- Joins one landing leg and one end of a load-carrying cross tube to the underside of a drone's frame.
- Datum: the leg's axis is x = 0, x points outboard, and the frame's underside is at z = -26.4 mm.
- Leg: upright tube, 19.05 mm across, top at z = -33. Its M4 bolt lies level, fore and aft, at z = -52.
- Cross tube: 22.23 mm across, level along x at z = -60, ending at x = -38. Its M4 bolt crosses at x = -60.
- Frame: two M5 screws come down at x = -45 and x = -75, and reach 12 mm into the block. The frame's edge slants across the block, at x = -33 on its middle line and between x = -25 and x = -41 at its sides. Nothing bears on the block outboard of that edge.
- Standing load: 253 N up, 80 mm outboard of the leg's axis. In a hard landing the leg yields at 207 N m, and the socket should outlast it.
- The cross tube adds up to 308 N downward.
- Outdoors; 600 a year.

Two tubes at right angles and a flat mounting face fit into one block, so I mill it from 6061-T6. A weldment would need jigs and would soften at the joints.

The block is 28 mm wide and 48.6 mm high, and reaches 84 mm inboard. The leg stands 42 mm deep in a 19.3 mm bore, with 4.35 mm of wall beside it. That depth takes the bending; the bolt only keeps the leg in. The roof over the leg is 6.6 mm thick.

The cross tube enters a 22.5 mm bore, 46 mm deep. The walls beside it are 2.75 mm, the thinnest in the block.

The frame ends at about x = -33, so the block's nose stands free. The ground pushes up outboard of the leg, which presses the block to the frame's edge and pulls its inner end away. The two M5 threads are there, 14 mm deep, and end 8 mm above the cross bore. Both bores have a 0.5 mm lead-in.

When the leg yields, the ground pushes with 207 / 0.08 = 2,590 N. The frame's edge can give, so I count the block as turning about its outer screw, with no help from the cross tube's stiffness. The inner screw then bears (2,590 x 125 + 308 x 15) / 30 = 10,900 N. Its thread in the block holds over 15 kN. A class 8.8 screw yields at 9.1 kN, so both screws must be class 12.9, which yields at 15 kN.

The part in build123d (millimetres):

```python
"""Leg socket. Joins a leg and a cross tube to the underside of the frame; z = 0 is the plane of the arms."""

from build123d import *

LEAD_IN = 0.5
CLEAR = {3: 3.4, 4: 4.5, 5: 5.5}  # clearance holes by thread
PLATE_T = 1.9
PLATE_GAP = 49
DECK_Z = PLATE_GAP / 2 + PLATE_T
LEG_TOP = -33
SOCKET_W, SOCKET_REACH, SOCKET_FOOT = 28, 84, -75
SOCKET_BORE, CROSS_BORE = 19.3, 22.5
SOCKET_SCREW_XS, SOCKET_TAP = (-45, -75), 14
CROSS_Z, CROSS_END, CROSS_BOLT_X, LEG_BOLT_Z = -60, -38, -60, -52


def rounded_outline(points, plane=Plane.XY):
    """A polygon from (u, v) or (u, v, corner radius)."""
    area = sum(a[0] * b[1] - b[0] * a[1] for a, b in zip(points, [*points[1:], points[0]]))
    with BuildSketch(plane) as outline:
        Polygon(*[p[:2] for p in (points if area > 0 else points[::-1])], align=None)
        for u, v, radius in (p for p in points if len(p) > 2):
            fillet(outline.vertices().sort_by_distance((u, v, 0))[0], radius)
    return outline.sketch


def circles(edges, diameter):
    return [e for e in edges.filter_by(GeomType.CIRCLE) if abs(2 * e.radius - diameter) < 1e-4]


def socket_outline():
    half = SOCKET_W / 2
    return rounded_outline([(half, -half, half - 0.5), (half, half, half - 0.5), (-SOCKET_REACH, half, 2), (-SOCKET_REACH, -half, 2)])


outline = Pos(0, 0, SOCKET_FOOT) * socket_outline()
with BuildPart() as socket:
    extrude(outline, -DECK_Z - SOCKET_FOOT)
    with Locations(Plane((0, 0, SOCKET_FOOT), z_dir=(0, 0, -1))):
        Hole(SOCKET_BORE / 2, LEG_TOP - SOCKET_FOOT)
    with Locations(Plane((-SOCKET_REACH, 0, CROSS_Z), z_dir=(-1, 0, 0))):
        Hole(CROSS_BORE / 2, SOCKET_REACH + CROSS_END)
    rims = circles(socket.edges(), SOCKET_BORE) + circles(socket.edges(), CROSS_BORE)
    chamfer([e for e in rims if e.arc_center.Z < SOCKET_FOOT + 1 or e.arc_center.X < 1 - SOCKET_REACH], LEAD_IN)
    with Locations(*[(x, 0, -DECK_Z) for x in SOCKET_SCREW_XS]):
        Hole(5 / 2, SOCKET_TAP)
    with Locations(*[Plane((x, 0, z), z_dir=(0, 1, 0)) for x, z in ((0, LEG_BOLT_Z), (CROSS_BOLT_X, CROSS_Z))]):
        Hole(CLEAR[4] / 2, SOCKET_W)

result = socket.part
```
